We need the lengthwise member at the bottom of a laser cutter's welded body. Take the middle of its length as datum. A 40 x 40 mm post stands on it at each end, centred 646.5 mm from the datum. The body stands on pedestals of folded sheet that may be uneven, so count on support only at the two flat bars that take the bolts. They are 50 mm wide and 10 mm high, and meet the rail's side at 500 mm either way. A 1 mm floor sheet lies under it, and a flat wall sheet lies against its outer side. On two of the body's four rails, 40 x 40 mm cross ties are welded to the inner side, centred 646.5 mm from the datum either way and 280 mm from it toward the rear. The front and rear panels' inner faces are 1333 mm apart.

With 350 kg of body, bed and workpiece above the rails, on eight posts, each post brings 430 N. Allow for double that when the machine is rolled over a threshold. The whole body is welded and powder-coated. We use 2400 a year.

In the worst case only the bars support the rail. The posts stand outside them, so its ends work as two short cantilevers. Each sees 430 N x 146.5 mm = 63 N·m.

Square tube in S235, 40 x 40 x 1.5 mm, has a section modulus of about 2690 mm³. That gives 23 MPa, or 47 MPa over a threshold, so a heavier wall would only add mass. The 40 mm width matches the posts, so their faces line up for welding, and the flat sides take the bars and wall sheets.

The tube is sawn to 1333 mm and fills the space between the panels. Welding can close its ends, so a 3.5 mm hole in one side, 60 mm from an end, lets hot air out. At 40 mm, the edge of an end tie runs through the hole's middle and its weld closes it; at 60 mm, the hole's edge is 18 mm clear of the tie. On the outer side the wall sheet covers the hole, so every rail is laid with it on the inner side. Turned end for end, the same rail suits the left and the right of the body. Nothing else is machined.

CAD program (CadQuery, mm):

```python
"""Base rail."""

import cadquery as cq

T = 1.5
Y_OUT = 680
INSET = 12  # the body's lower part is set in this far at front and rear
Y_BAND = Y_OUT - INSET
TUBE = 40
TUBE_R = 4
WALL = 1.5
Y_IN = Y_BAND - T
VENT = 3.5
VENT_END = 60  # from the tube's end, clear of the end tie's weld; the rail is laid with the hole away from the wall sheet


def box_tube(length, wall, size=(TUBE, TUBE), radius=TUBE_R):
    """Rectangular tube along x, about its middle."""
    bore = (
        cq.Workplane("XY")
        .box(length, size[0] - 2 * wall, size[1] - 2 * wall)
        .edges("|X")
        .fillet(radius - wall)
    )
    return cq.Workplane("XY").box(length, *size).edges("|X").fillet(radius).cut(bore)


def frame_tube(length, wall=WALL):
    """A frame member, with the hole that vents it for welding."""
    vent = (
        cq.Workplane("XZ", origin=(VENT_END - length / 2, TUBE / 2, 0))
        .circle(VENT / 2)
        .extrude(wall)
    )
    return box_tube(length, wall).cut(vent)


result = frame_tube(2 * Y_IN)
```
